A hollow shaft carries the rotor of a robot's wrist motor and drives its gear at up to 3,750 rpm and 0.9 N m, with 83 N of thrust. A 14 mm tube passes through it and turns separately. From the rear face of the front bearing, rearward positive, these sit on it:

- two bearings, 20 × 32 × 7 mm, at −7 to 0 and 24 to 31 mm
- a seal lip for 20 mm at −12 to −8 mm
- the gear's cam, 19 mm bore with flats 17.5 mm apart, at −19.5 to −13 mm, which must run true, and a 5 mm nut, M19 × 1, in front
- the rotor, 26 mm bore, bonded, at 3 to 21 mm
- a brake disc, bored like the cam, at 36.5 to 44 mm
- an encoder ring, 17 mm bore, at 45.5 to 49 mm

1,500 a year.

The tube fixes the inside and the bearings the outside, so the walls are thin. A 15 mm bore clears the tube by 0.5 mm a side and leaves 1.3 mm under the thread relief, 1.1 mm where the front flats cross it, and 1 mm at the encoder's seat. 42CrMo4 can be hardened where seal and bearings run. The shaft is turned, threaded and milled, then hardened, and its bearing and cam seats are ground.

Diameters step down from the collar at the rotor's seat toward both ends, so everything slides on from its own end. Shoulders of 23 mm stop the bearings.

The cam is centred by a ground round seat, 0.02 mm oversize. The flats beneath it are 17.2 mm apart, 0.15 mm clear a side, so they carry torque but can't push the cam off centre. The brake's flats fit closer, at 17.46 mm. Torsion at the front flats is only about 2 MPa.

The model, in OpenSCAD:

```openscad
// Wrist motor shaft. +z runs rearward; the rear face of the front bearing is at z = 40.

$fn = 96;
eps = 0.01;

LEAD = 0.5;  // lead-in chamfer
PLAY = 0.04;  // comes off the diameter of a spigot
JOURNAL_FIT = 0.01;  // k5, on a bearing's journal
CAM_FIT = 0.02;  // n5 in H6, on the cam's seat
CAM_FLAT_PLAY = 0.3;  // comes off the flats under the cam, so that the round seat alone centres it
CARRIER_WALL = 13;
CAM_NUT = 5;
// behind the nut's thread; it reaches under the cam
RELIEF = 2;
RELIEF_DEPTH = 0.7;
RELIEF_UNDER = 0.8;
ROTOR_OVERHANG = 2;
SHIELD_SPIGOT = 3;
SHIELD = 7;
BRAKE_PILOT = 1.5;
RING = 3.5;
ENCODER_GAP = 0.5;

// What lies behind the gear
rotor_bore = 26;
winding = 4;
journal = 20;
tube = 14;
brake_length = 11;
shaft_bore = tube + 1;
nose = journal - 1;
flats = journal - 2.5;
ring_seat = journal - 3;

// Gear and motor, and the heights at which their parts lie
ring_width = 6.5;
ring_back = 27;
stack = 14;
ring_front = ring_back - ring_width;
shaft_front = ring_front - CAM_NUT;
cam_seat = ring_front + RELIEF_UNDER;
wall = ring_back + CARRIER_WALL;
stack_front = wall + 1 + winding;
stack_back = stack_front + stack;
end = stack_back + winding + 1 + SHIELD_SPIGOT;
shield = end + SHIELD;
brake_back = shield + brake_length;
motor_ring = brake_back + ENCODER_GAP;

function toward(a, b, distance) = a + distance * (b - a) / norm(b - a);

// Half section (r, z) of a round piece from its corners (diameter, z) or (diameter, z, chamfer).
function outline(corners) =
    let (n = len(corners), spots = [for (c = corners) [c[0] / 2, c[1]]])
    [for (k = [0 : n - 1])
        each len(corners[k]) > 2
            ? [for (other = [spots[(k + n - 1) % n], spots[(k + 1) % n]])
                  toward(spots[k], other, corners[k][2])]
            : [spots[k]]];

module turned(corners) {
    rotate_extrude() polygon(outline(corners));
}

module ring(outside, inside, start, end) {
    turned([[inside, start], [outside, start], [outside, end], [inside, end]]);
}

module shaft() {
    cam = nose + CAM_FIT;
    bearing_seat = journal + JOURNAL_FIT;
    shoulder = journal + 3;
    seat = rotor_bore - PLAY;
    rotor_start = stack_front - ROTOR_OVERHANG;
    rotor_end = stack_back + ROTOR_OVERHANG;
    tail = motor_ring + RING;

    turned([
        [shaft_bore, shaft_front, 0.3],
        [nose, shaft_front, RELIEF_DEPTH],
        [nose, cam_seat - 1],
        [cam, cam_seat - LEAD],
        [cam, ring_back],
        [bearing_seat, ring_back, 0.2],
        [bearing_seat, wall],
        [shoulder, wall],
        [shoulder, wall + 1],
        [rotor_bore + 3, wall + 1],
        [rotor_bore + 3, rotor_start],
        [seat, rotor_start],
        [seat, rotor_end, LEAD],
        [shoulder, rotor_end],
        [shoulder, end - SHIELD_SPIGOT],
        [bearing_seat, end - SHIELD_SPIGOT],
        [bearing_seat, shield, 0.3],
        [nose - PLAY, shield],
        [nose - PLAY, motor_ring, 0.3],
        [ring_seat - PLAY, motor_ring],
        [ring_seat - PLAY, tail, 0.3],
        [shaft_bore, tail]
    ]);
}

// A pair of flats, from and to along z, and the width across.
module flat_cut(start, end, across) {
    for (a = [0, 180])
        rotate([0, 0, a])
            translate([across / 2, -nose / 2, end])
                mirror([0, 0, 1])
                    cube([3, nose, end - start]);
}

difference() {
    shaft();
    ring(journal, nose - 2 * RELIEF_DEPTH, cam_seat - RELIEF, cam_seat);
    // where cam and brake disc slide on
    flat_cut(shaft_front - eps, ring_back, flats - CAM_FLAT_PLAY);
    flat_cut(shield + BRAKE_PILOT + 1, motor_ring + eps, flats - PLAY);
}
```
